This half closes the inboard side of a small robot car's wheel drive and holds its gear pins and motor. With depth measured from the seam, x rearward from the axle and y up, two 2 mm steel pins with 4 mm knurled ends stand at x 0 and 11.95, 10.5 deep, their gears thrusting at depths 2.05 and 5.32; the motor (20 mm can, 15 across top and bottom flats, 25 long, 6 mm nose, one 1.3 mm lead in this half, 3 mm deep at y 9.2 or, on the car's other side, −9.2) lies in the seam with its front at x 25.8 and drives a mesh only 1 mm deep. The other half brings 1.8 × 2.5 mm pegs at (6, −10.5) and (31, 10.5) and takes 2.3 mm screws at (−9.3, ±9.3) and (38, ±10); a plate lies at y 12.5 or, on the car's other side, −12.5, its 2.3 mm screw entering 5 mm at x 22.5, depth 7.5. Teeth load 11 N, motor 65 °C, 10,000 yearly.

The shallow motor mesh decides this part: the pins and the motor must be located by the same piece. I mould it in ABS, which stands 65 °C, with 1.5 mm walls and 1.1 mm ribs.

The pins are pressed into 4.6 mm posts with 1.98 mm bores, 8.5 and 5.2 mm deep, so each knurl is fully buried. The post tops are the gears' thrust faces. A bulkhead grips the motor's nose with 0.03 mm of radial play, and two more ribs cradle the can with 0.1 mm.

The plate may lie on either long face, so both are flat and undrafted, and both have a block with a 1.8 mm pilot hole, 5.7 mm deep. The lead notches also come in pairs and taper to pinch the wires. Only the front and rear ends have 1° of draft. The pegs enter 1.9 mm holes, and the case screws pass through clearance holes of about 2.6 mm. A slot in the floor vents the motor at its brushes.

The model, in build123d:

```python
"""Gearbox inner half."""

from functools import cache
from math import radians, tan
from build123d import *

BASE = (Align.CENTER, Align.CENTER, Align.MIN)
TOP = (Align.CENTER, Align.CENTER, Align.MAX)
DRAFT = 1
RIB_DRAFT = 0.6
LEAD_IN = 0.3
TAP_D, TAP_HOLE, TAP_PILOT = 2.3, 2.6, 1.8
BOX_FRONT, BOX_REAR, BOX_H, BOX_WALL = -12.5, 54.5, 25, 1.5
BOX_NOSE_R, BOX_TAIL_R, BOX_EDGE_R = 4, 2, 0.8
INNER_DEPTH = 12.5
VENT_X, VENT_W, VENT_H = 48.7, 4.5, 14
MOUNT_Y = 22.5
INNER_MOUNT_Z = 7.5
MOUNT_BLOCK, MOUNT_DEPTH, MOUNT_FLOOR = 4.6, 5.7, 1
CASE_SCREWS = [(x, side * y) for x, y in ((-9.3, 9.3), (38, 10)) for side in (1, -1)]
CASE_BOSS_D = 2 * TAP_D
PEGS, PEG_D, PEG_L, PEG_POST_D, PEG_FIT = [(6, 10.5), (31, -10.5)], 1.8, 2.5, 3.4, 0.1
RIB_T, CRADLES, CRADLE_FIT, NOSE_FIT = 1.1, (31, 43), 0.1, 0.03
LEAD_NOTCH_W, LEAD_NOTCH_DEPTH = 1.5, 4  # tapers to pinch a motor lead as its strain relief
PIN_BOSS_D = 4.6
MODULE = 0.5
THIRD_PINION_TEETH = 12
OUTPUT_TEETH = 36
CENTRES_CLOSE = 0.05  # the tooth forces push each gear back through its play on the pin
CENTRES = MODULE * (OUTPUT_TEETH + THIRD_PINION_TEETH) / 2 - CENTRES_CLOSE
PIN_Z = -10.5
PRESS_BORE = 1.98
END_PLAY = 0.15
CROWN_Z = -5.3
SECOND_Z = -1.9
CROWN_SEAT = 0.02
MOTOR_X, MOTOR_D, MOTOR_FLATS, MOTOR_L = 25.8, 20, 15, 25
MOTOR_NOSE_D = 6
TAG_LEVEL = MOTOR_FLATS / 2 + 1.7
PITCH = 2.54
FLIP = Rot(180, 0, 0)


def row(count, pitch=PITCH):
    """Places of `count` things in a row about its middle."""
    return [(k - (count - 1) / 2) * pitch for k in range(count)]


def lean(height, angle=DRAFT):
    return height * tan(radians(angle))


def core_pin(diameter, depth):
    """A moulded hole from z = 0 upward: `diameter` halfway, and drafted toward its mouth."""
    more = lean(depth / 2, RIB_DRAFT)
    with BuildPart() as pin:
        Cone(diameter / 2 + more, diameter / 2 - more, depth, align=BASE)
    return pin.part


def box_outline(inset=0.0, shorter=0.0):
    """The gearbox seen along the axle, `inset` smaller all round and `shorter` at each end."""
    with BuildSketch() as outline:
        with Locations(((BOX_FRONT + BOX_REAR) / 2, 0)):
            Rectangle(BOX_REAR - BOX_FRONT - 2 * (inset + shorter), BOX_H - 2 * inset)
        fillet(outline.vertices().group_by(Axis.X)[0], BOX_NOSE_R - inset)
        fillet(outline.vertices().group_by(Axis.X)[-1], BOX_TAIL_R - inset)
    return outline.sketch


def lead_notches():
    with BuildSketch(Plane.YZ.offset(BOX_REAR)) as notches:
        with GridLocations(2 * TAG_LEVEL, 0, 2, 1):
            Trapezoid(LEAD_NOTCH_W, LEAD_NOTCH_DEPTH, 90 - 3 * DRAFT, align=(Align.CENTER, Align.MIN))
    return notches.sketch


def box_posts(places, diameter, top, floor):
    """Drafted posts that rise from a gearbox half's floor to `top`."""
    with BuildPart() as posts:
        with Locations(*[(x, y, top) for x, y in places]):
            Cone(diameter / 2, diameter / 2 + lean(floor - top, RIB_DRAFT), floor - top, align=BASE)
    return posts.part


def mount_pilot(side, mount_z):
    with BuildPart() as pilot:
        with Locations(Plane((MOUNT_Y, side * BOX_H / 2, mount_z), z_dir=(0, side, 0))):
            Cylinder(TAP_PILOT / 2, MOUNT_DEPTH, align=TOP)
    return pilot.part


def gearbox_half(depth, mount_z):
    """What both halves share; the seam is z = 0. Top and bottom are flat, so that a box fits either side of the car."""
    floor = depth - BOX_WALL
    rib_h = BOX_H - BOX_WALL
    with BuildPart() as half:
        loft([box_outline(), Pos(0, 0, depth) * box_outline(shorter=lean(depth))], ruled=True)
        fillet(half.edges().group_by(Axis.Z)[-1], BOX_EDGE_R)
        extrude(box_outline(BOX_WALL), amount=floor, taper=RIB_DRAFT, mode=Mode.SUBTRACT)
        # Bulkhead and cradles of the motor
        bulkhead_x = MOTOR_X - 2 * CRADLE_FIT - RIB_T / 2
        with BuildSketch():
            with Locations(*[(x, 0) for x in (bulkhead_x, *CRADLES)]):
                Rectangle(RIB_T, rib_h)
        extrude(amount=floor, taper=-RIB_DRAFT)
        with Locations((bulkhead_x, 0, 0)):
            Cylinder(MOTOR_NOSE_D / 2 + NOSE_FIT, 2 * RIB_T, rotation=(0, 90, 0), mode=Mode.SUBTRACT)
        with BuildSketch(Plane.YZ.offset(MOTOR_X)):
            Circle(MOTOR_D / 2 + CRADLE_FIT)
            flat = MOTOR_FLATS / 2 + CRADLE_FIT + lean(MOTOR_FLATS / 2, RIB_DRAFT)
            Trapezoid(2 * flat, MOTOR_D, 90 - RIB_DRAFT, align=(Align.CENTER, Align.MIN), mode=Mode.INTERSECT)
        extrude(amount=MOTOR_L, mode=Mode.SUBTRACT)
        # Blocks and pilot holes for the screws through the chassis plate
        block_top, block_h = mount_z - MOUNT_BLOCK / 2, MOUNT_DEPTH + MOUNT_FLOOR - BOX_WALL / 2
        with BuildSketch(Plane.XY.offset(block_top)):
            with Locations(*[(MOUNT_Y, y) for y in row(2, rib_h - block_h)]):
                Rectangle(MOUNT_BLOCK, block_h)
        extrude(amount=floor - block_top, taper=-RIB_DRAFT)
        for side in (1, -1):
            add(mount_pilot(side, mount_z), mode=Mode.SUBTRACT)
        add(box_posts(CASE_SCREWS, CASE_BOSS_D, 0, floor))
        # Vent at the brushes, and notches for the motor's leads
        with BuildSketch(Plane.XY.offset(depth)):
            with Locations((VENT_X, 0)):
                RectangleRounded(VENT_W, VENT_H, 0.5)
        extrude(amount=-BOX_WALL, mode=Mode.SUBTRACT)
        extrude(lead_notches(), amount=-2 * BOX_WALL, mode=Mode.SUBTRACT)
    return half.part


@cache
def make_gearbox_inner_half():
    floor = INNER_DEPTH - BOX_WALL
    pegs = [(x, -y) for x, y in PEGS]
    with BuildPart() as half:
        add(gearbox_half(INNER_DEPTH, INNER_MOUNT_Z))
        # Posts that the gear pins are pressed into
        for x, top in ((0, END_PLAY - SECOND_Z), (CENTRES, CROWN_SEAT - CROWN_Z)):
            add(box_posts([(x, 0)], PIN_BOSS_D, top, floor))
            with Locations(Pos(x, 0, top) * FLIP):
                CounterSinkHole(PRESS_BORE / 2, PRESS_BORE / 2 + LEAD_IN, -PIN_Z - top, 90)
        add(box_posts(pegs, PEG_POST_D, 0, floor))
        with Locations(*pegs):
            add(core_pin(PEG_D + PEG_FIT, 2 * PEG_L), mode=Mode.SUBTRACT)
        with Locations(*CASE_SCREWS):
            add(core_pin(TAP_HOLE, INNER_DEPTH), mode=Mode.SUBTRACT)
    return half.part


result = make_gearbox_inner_half()
```
